Two voltage regulators in a fanless instrument lose up to 4.7 W together. Design the heat sink that they share; it stands on the main circuit board.

Datum: the board's top, at the middle of the face that takes the regulators.

- Regulators: TO-220 size with insulated tabs, side by side, 7 mm either side of the middle. Their M3 screws enter the face 17 mm above the board, through 2.7 mm tabs, and are 8 mm long.
- Board: two M3 screws come up from below, 4 mm behind the face and 10.5 mm either side of the middle. They reach 4.4 mm above the board.
- Room: 66 mm high, 32 mm back from the face and 48 mm wide.
- Air enters the case through low side slots and leaves through high ones. The room may be at 40 °C.
- Junctions must stay below 125 °C.
- Quantity: 1,500 a year.

With no fan, the sink depends on air rising past it, so the fins stand upright. That suits an extruded section in 6063-T6: the fins run along the bar, and a saw cut at 60 mm sets the height. Drilling and tapping finish the shape, and black anodising helps it radiate.

Six fins, 15 mm long and 2 mm thick, have 5 mm gaps for the air. Their sides give 6 x 2 x 15 x 60 = 10,800 mm², over four times the 2,520 mm² of the plain 42 x 60 mm face. Junctions are estimated at 105 °C in a 40 °C room, to be tested.

The base is 6 mm thick. An 8 mm screw through a 2.7 mm tab enters it by 5.3 mm and doesn't come out behind. Both tab holes open into gaps between fins, so the drill misses the fins.

The two holes from below leave only 0.5 mm of base behind them. They are in line with fins, whose roots back up that thin wall.

The model, in CadQuery:

```python
"""Heat sink."""

import cadquery as cq

SINK_X, SINK_W, SINK_H, SINK_BASE, FIN_L, FIN_T, FIN_PITCH, FINS = -60, 42, 60, 6, 15, 2, 7, 6
SINK_HOLES = [(SINK_X - 4, y) for y in (-10.5, 10.5)]
REGULATOR_Y = (-7, 7)
TAB_HOLE_Z = 17

fins = (
    cq.Workplane("XY")
    .center(-(SINK_BASE + FIN_L) / 2, 0)
    .rarray(1, FIN_PITCH, 1, FINS)
    .rect(SINK_BASE + FIN_L, FIN_T)
    .extrude(SINK_H)
)
sink = (
    cq.Workplane("XY")
    .center(-SINK_BASE / 2, 0)
    .rect(SINK_BASE, SINK_W)
    .extrude(SINK_H)
    .union(fins)
    .edges("|Z")
    .fillet(0.6)
)

tab_holes = (
    cq.Workplane("YZ")
    .pushPoints([(y, TAB_HOLE_Z) for y in REGULATOR_Y])
    .circle(1.5)
    .extrude(SINK_BASE + FIN_L, both=True)
)
foot_holes = cq.Workplane("XY").pushPoints([(x - SINK_X, y) for x, y in SINK_HOLES])

result = (
    sink.cut(tab_holes)
    .cut(foot_holes.circle(1.5).extrude(6))
    .cut(foot_holes.circle(1.25).extrude(8))
)
```
